Two spray pumps hang under a drone's plastic tank, low enough to stay flooded. Design what carries them. Datum: the middle of the four tank screws, on the faces of their nuts; x to the right, y forward, z up, mm.

- Tank: M5 nuts at (±72, ±24).
- Level switch: 18 across, hangs through at (0, 8).
- Pumps: shafts along x at y 0, z −91. Each pump's back face lies at x ±128, with the pump toward the middle and its motor outside. The motor has a 20 mm pilot that centres the pump through the bracket, and four 3.5 screws at radius 29, two level with the shaft and one each above and below.
- Tank outlet: a screw ring 83 across, centred at y −72, with its top at z −8, on a neck 64 across. The ring must come off straight down.
- Each pump with its motor weighs about 0.4 kg; landings give 3 g.
- Wetted by farm chemicals. 500 a year.

The pumps face each other across the machine and hang from one flat row of nuts, so a channel with two legs is the direct shape. I cut it by laser from 5052-H32 and bend it twice. At 500 a year that needs no press tool, and the alloy stands the bends. It is painted against the wet, since copper sprays would pit it bare.

The sheet is 2.28 mm thick and the strip 72 mm wide. The legs' inner faces are 256 mm apart, which puts each pump's back face at x ±128. They hang 127 mm down, 36 mm past the shafts, and so take the lowest pump screw. The load is only about 12 N per pump on landing.

A 20.2 mm hole in each leg lets the motor's pilot through, so pump and motor centre on each other and not on the bent sheet. The top has a 22 mm hole for the level switch.

The back edge stops at y −36. It overlaps the outlet's ring slightly, but well above it, so the ring still unscrews downward.

The part in build123d (millimetres):

```python
"""Pump bracket. It hangs ahead of the outlet, which leaves the outlet's ring room to come off. The brief's datum lies at (0, 182, 337) here."""

import math
from build123d import *

TANK_FLOOR = 338
FLOOR_NUT_HEAD = (10, 1)
LEVEL_AT = (0, 190)
SHEET = 2.28
BEND_R = 3
PUMP_X = 128
PUMP_Y = 182
PUMP_Z = 246
BRACKET_W = 72
BRACKET_SCREWS = [(sx * 72, PUMP_Y + sy * 24) for sx in (-1, 1) for sy in (-1, 1)]
PUMP_SCREWS = [(29, 0), (0, 29), (-29, 0), (0, -29)]
PUMP_PILOT = (20, 1.5)
CLEAR = {3: 3.4, 4: 4.5, 5: 5.5, 6: 6.6, 8: 9}


def sin(degrees):
    return math.sin(math.radians(degrees))


def tan(degrees):
    return math.tan(math.radians(degrees))


def outline(corners, plane=Plane.XY):
    """A face through corners (x, y), or (x, y, radius) where the corner is round."""
    points, spans = [Vector(c[0], c[1]) for c in corners], []
    for k, (corner, here) in enumerate(zip(corners, points)):
        back, on = (points[k - 1] - here).normalized(), (points[(k + 1) % len(points)] - here).normalized()
        radius, half = corner[2] if len(corner) > 2 else 0, back.get_angle(on) / 2
        run = radius / tan(half)
        spans.append((here + back * run, here + (back + on).normalized() * (radius / sin(half) - radius) if radius else None, here + on * run))
    edges = []
    for (start, middle, end), following in zip(spans, spans[1:] + spans[:1]):
        edges += [Edge.make_three_point_arc(start, middle, end)] if middle is not None else []
        edges += [Edge.make_line(end, following[0])] if (following[0] - end).length > 1e-6 else []
    face = Face(Wire(edges))
    return plane * (face if face.normal_at().Z > 0 else -face)


def post(d, z0, z1, at=(0, 0), draft=0.0):
    """A round of diameter d at z0 that narrows toward z1."""
    plane, height = Plane((*at, z0), z_dir=(0, 0, z1 - z0)), abs(z1 - z0)
    return Solid.make_cone(d / 2, d / 2 - height * tan(draft), height, plane) if draft else Solid.make_cylinder(d / 2, height, plane)


def bent_strip(line, y0, y1, thickness=SHEET):
    """A strip bent along a middle line of (x, z)."""
    points, sides = [Vector(*p) for p in line], []
    for way in (1, -1):
        side = []
        for k, here in enumerate(points):
            a = (here - points[k - 1]).normalized() if k else (points[1] - here).normalized()
            b = (points[k + 1] - here).normalized() if k + 1 < len(points) else a
            at, turn = here + Vector(0, 0, way).cross(a + b) * (thickness / 2 / (1 + a.dot(b))), a.cross(b).Z * way
            side.append((at.X, at.Y, 0 if abs(turn) < 1e-6 else BEND_R + thickness * (turn < 0)))
        sides.append(side)
    return Solid.extrude(outline(sides[0] + sides[1][::-1], Plane.XZ.offset(-y0)), (0, y1 - y0, 0))


BRACKET_TOP = TANK_FLOOR - FLOOR_NUT_HEAD[1]
BRACKET_LINE = [(side * (PUMP_X + SHEET / 2), z) for side, z in ((-1, PUMP_Z - BRACKET_W / 2), (-1, BRACKET_TOP - SHEET / 2), (1, BRACKET_TOP - SHEET / 2), (1, PUMP_Z - BRACKET_W / 2))]
BRACKET_HOLES = [(22, LEVEL_AT)] + [(CLEAR[5], at) for at in BRACKET_SCREWS]
FLANGE_HOLES = [(PUMP_PILOT[0] + 0.2, (0, 0))] + [(4, at) for at in PUMP_SCREWS]

with BuildPart() as bracket:
    add(bent_strip(BRACKET_LINE, PUMP_Y - BRACKET_W / 2, PUMP_Y + BRACKET_W / 2))
    add([post(d, TANK_FLOOR, TANK_FLOOR - 5, at) for d, at in BRACKET_HOLES], mode=Mode.SUBTRACT)
    add([Pos(0, PUMP_Y, PUMP_Z) * Rot(Y=90) * post(d, -150, 150, at) for d, at in FLANGE_HOLES], mode=Mode.SUBTRACT)

result = bracket.part
```
